Please design the bearing for the pinion shaft of a hand-pumped jack. The shaft turns slowly and in short strokes, outdoors, and sees grease only now and then.

The cover's bore is 34 mm and 47.5 mm long, measured outward from its inner face, where a 0.8 mm chamfer leads in. The shaft is 27.92 mm, with a 36 mm shoulder that runs 3 mm inside that face and has a 1.2 mm radius at its root. A grease nipple enters the bore from one side, 26 mm out; nobody will line the bearing up with it at assembly. A rubber ring on the shaft rubs in the bearing 39 mm out.

At full load the teeth push the shaft sideways with 15.8 kN, and they do so 26 mm inside the face, so the shaft is overhung. They also push it outward with 3 kN.

The overhung load presses hard on the inner edge, well above the average of 15.8 kN / (28 × 50 mm) = 11 MPa. A soft lining would be risky there, so I use hard-drawn phosphor bronze, turned from bar or tube with bore and outside in one chucking.

The length is 47 mm, nearly the whole bore, to resist the tilt. The outside is 34.07 mm for a press fit. The inside is turned to 28.05 mm, because pressing closes it a little.

A flange 38 mm across and 3 thick lies between cover and shoulder and takes the outward push, at about 11 MPa. A 1.3 mm chamfer in its bore clears the root of the shoulder.

For the grease, a groove 4.15 mm wide and 0.8 deep runs round the outside, 26 mm out, and a 3 mm hole leads inward from it. Grease arrives however the bush is turned. The bore is plain where the rubber ring rubs.

CAD program (CadQuery, mm):

```python
"""Pinion bush. Its flange takes the pinion's thrust. A groove leads the grease round to a hole, however the bush is turned."""

import cadquery as cq

FACE = 67
PRESS = 0.07
BOSS_END = 114.5
BUSH_D = 34
BUSH_FLANGE_D = 38
BUSH_FLANGE = 3
NIPPLE_Y, GREASE_W, GREASE_DEPTH, GREASE_HOLE = 93, 4.15, 0.8, 3
SHAFT_D = 28

BOSS_L, BUSH_BORE = BOSS_END - FACE, SHAFT_D + 0.05  # the bore closes to size as the bush is pressed in
BUSH_L, BUSH_R, GREASE_Z = BOSS_L - 0.5, (BUSH_D + PRESS) / 2, NIPPLE_Y - FACE

bush = (
    cq.Workplane("XZ")
    .moveTo(BUSH_BORE / 2, BUSH_L - 0.5)
    .lineTo(BUSH_BORE / 2 + 0.5, BUSH_L)
    .lineTo(BUSH_R - 0.5, BUSH_L)
    .lineTo(BUSH_R, BUSH_L - 0.5)
    .lineTo(BUSH_R, 0.5)
    .tangentArcPoint((BUSH_R + 0.5, 0), relative=False)
    .lineTo(BUSH_FLANGE_D / 2, 0)
    .lineTo(BUSH_FLANGE_D / 2, -BUSH_FLANGE)
    .lineTo(BUSH_BORE / 2 + 1.3, -BUSH_FLANGE)
    .lineTo(BUSH_BORE / 2, -BUSH_FLANGE + 1.3)
    .close()
    .revolve(360, (0, 0, 0), (0, 1, 0))
)

groove = (
    cq.Workplane("XY", origin=(0, 0, GREASE_Z))
    .circle(BUSH_D)
    .circle(BUSH_R - GREASE_DEPTH)
    .extrude(GREASE_W / 2, both=True)
)
grease_hole = cq.Workplane("YZ", origin=(0, 0, GREASE_Z)).circle(GREASE_HOLE / 2).extrude(BUSH_D)

result = bush.cut(groove).cut(grease_hole)
```
